This plate closes the top of a quadcopter's frame and carries its battery. We need 10,000 a year.

Datum: the aircraft's centre. Four arms lie on the diagonals. Each has M2.5 threads at 35.5 mm out, 8 mm either side of its line, and at 55.5 mm out, 11.5 mm either side. The screws are 6 mm long. On one arm a 1.5 mm mast foot lies over the plate under the same four screws. Below that foot hangs a screw head, 5.7 mm across and 1.65 mm deep, 43 mm out on the arm's line; the arm is open beneath it.

The battery is 35 mm wide, lies fore and aft, and is held by a 20 x 1.8 mm strap round it and through the plate. Propeller tips come within 106 mm of the centre.

Loads: 38 N down over the middle in a hard landing, and 41 N in the plate's plane at each arm. It is used outdoors, and fitters shouldn't be able to put it on the wrong way round.

The plate has to tie four arms together and stay thin enough for short screws. I use 1.6 mm FR4, routed and drilled by a board shop. Under the mast foot that leaves 6 - 1.6 - 1.5 = 2.9 mm of thread, a little over one diameter.

Sixteen 2.7 mm holes take the screws, with 3.6 mm of material beyond the outer ones. Slots 28 x 8 mm, centred 22 mm out, start at 18 mm, just outside the battery's edge, so the strap runs down close to its sides. A window on each diagonal makes room for the mast's screw head. Everything repeats on all four sides, so any way round is right.

Across the middle, the bore and slots leave 49 mm of width. With 38 N spread over a 62 mm span, that section sees 38 x 62 / 8 / 21 = 14 MPa, far below the laminate's strength. The sides curve in to 47.5 mm from the centre, which still leaves 8 mm outside the outer row of slots.

CAD program (CadQuery, mm):

```python
"""Top plate."""

from math import cos, radians, sin
import cadquery as cq

PLATE_T = 1.6
INNER_SCREWS = [(35.5, 8), (35.5, -8)]
POST_SCREWS = [(55.5, 11.5), (55.5, -11.5)]
FRAME_HOLE = 2.7
ROOT_WINDOW_X = 48
TOP_CORNER, TOP_CORNER_W, TOP_WAIST = 60.5, 32, 47.5
TOP_SLOTS = [(22, 28, 8), (37, 28, 5)]  # distance from the centre, length, width
TOP_WINDOW, TOP_BORE = (17, 8), 20


def turned(point, angle):
    c, s = cos(radians(angle)), sin(radians(angle))
    return point[0] * c - point[1] * s, point[0] * s + point[1] * c


ARM_ANGLES = (45, 135, 225, 315)


def top_plate_outline():
    outline = cq.Workplane("XY").moveTo(*turned((TOP_CORNER, -TOP_CORNER_W / 2), ARM_ANGLES[0]))
    for angle in ARM_ANGLES:
        left, right = turned((TOP_CORNER, TOP_CORNER_W / 2), angle), turned((TOP_CORNER, -TOP_CORNER_W / 2), angle)
        outline = outline.lineTo(*left).threePointArc(turned((TOP_WAIST, 0), angle + 45), turned(right, 90))
    return outline.close()


plate = (
    top_plate_outline()
    .extrude(PLATE_T)
    .edges("|Z")
    .fillet(2)
    .faces(">Z")
    .workplane(origin=(0, 0, 0))
    .hole(TOP_BORE)
)
for distance, length, width in TOP_SLOTS:
    plate = plate.polarArray(distance, 0, 360, 4).slot2D(length, width, 90).cutThruAll()

result = (
    plate.polarArray(ROOT_WINDOW_X, ARM_ANGLES[0], 360, 4)
    .slot2D(*TOP_WINDOW)
    .cutThruAll()
    .pushPoints([turned(p, angle) for angle in ARM_ANGLES for p in INNER_SCREWS + POST_SCREWS])
    .hole(FRAME_HOLE)
)
```
